The inner half of a robot finger presses on painted and glazed parts through a hard plastic backing. The backing needs a gripping surface.

- The backing's face is flat, 70 × 50 mm, with its corners cut by 8 mm and rounded to 6 mm.
- Two screw heads lie 0.5 mm below that face, in 8 mm recesses 27 mm either side of its middle along the length. They must not touch the load.
- Pressing force up to 1200 N, spread over the face.
- The surface must grip, must not mark paint or glaze, and must stand traces of grease.
- Quantity: 12 a year.

Rubber grips and does not scratch, and NBR stands grease. Common black NBR can leave dark streaks on paint and glaze, so the sheet is an orange, non-marking grade without carbon black. The piece is flat, so it is cut by laser from 8 mm sheet; a mould would not pay for twelve.

Its outline follows the backing exactly: 70 × 50 mm with the same cut and rounded corners, so no hard edge is left bare and no rubber overhangs to peel. At 1200 N the pressure is 1200 / 3370 = 0.36 MPa, which is light for rubber.

I leave it without holes, so it covers both screw heads and keeps the whole face for gripping. It is bonded on after the screws are tightened. The drawback is that taking the backing off later means cutting through the facing.

CAD program (build123d, mm):

```python
"""Pad facing. x runs along the finger from its root joint, so the middle of the face is at x = 58; z = 0 is the side bonded to the backing."""

from build123d import *

PAD_X = 58
FACING = 8


def shape(corners, radius=0, mode=Mode.ADD):
    """A polygon in the open sketch; a third number rounds its corner."""
    points = [c[:2] for c in corners]
    turning = sum(a[0] * b[1] - b[0] * a[1] for a, b in zip(points, points[1:] + points[:1]))
    face = Face(Wire.make_polygon(points if turning > 0 else points[::-1]))
    for corner in corners:
        if r := corner[2] if len(corner) > 2 else radius:
            face = face.fillet_2d(r, [face.vertices().sort_by_distance((*corner[:2], 0))[0]])
    add(face, mode=mode)


def octagon(centre, w, h, cut):
    x, y = centre
    return [(x + a, y + b) for a, b in ((w / 2 - cut, -h / 2), (w / 2, cut - h / 2), (w / 2, h / 2 - cut), (w / 2 - cut, h / 2), (cut - w / 2, h / 2), (-w / 2, h / 2 - cut), (-w / 2, cut - h / 2), (cut - w / 2, -h / 2))]


def pad_outline():
    with BuildSketch() as outline:
        shape(octagon((PAD_X, 0), 70, 50, 8), 6)
    return outline.sketch


with BuildPart() as facing:
    extrude(pad_outline(), amount=FACING)

result = facing.part
```
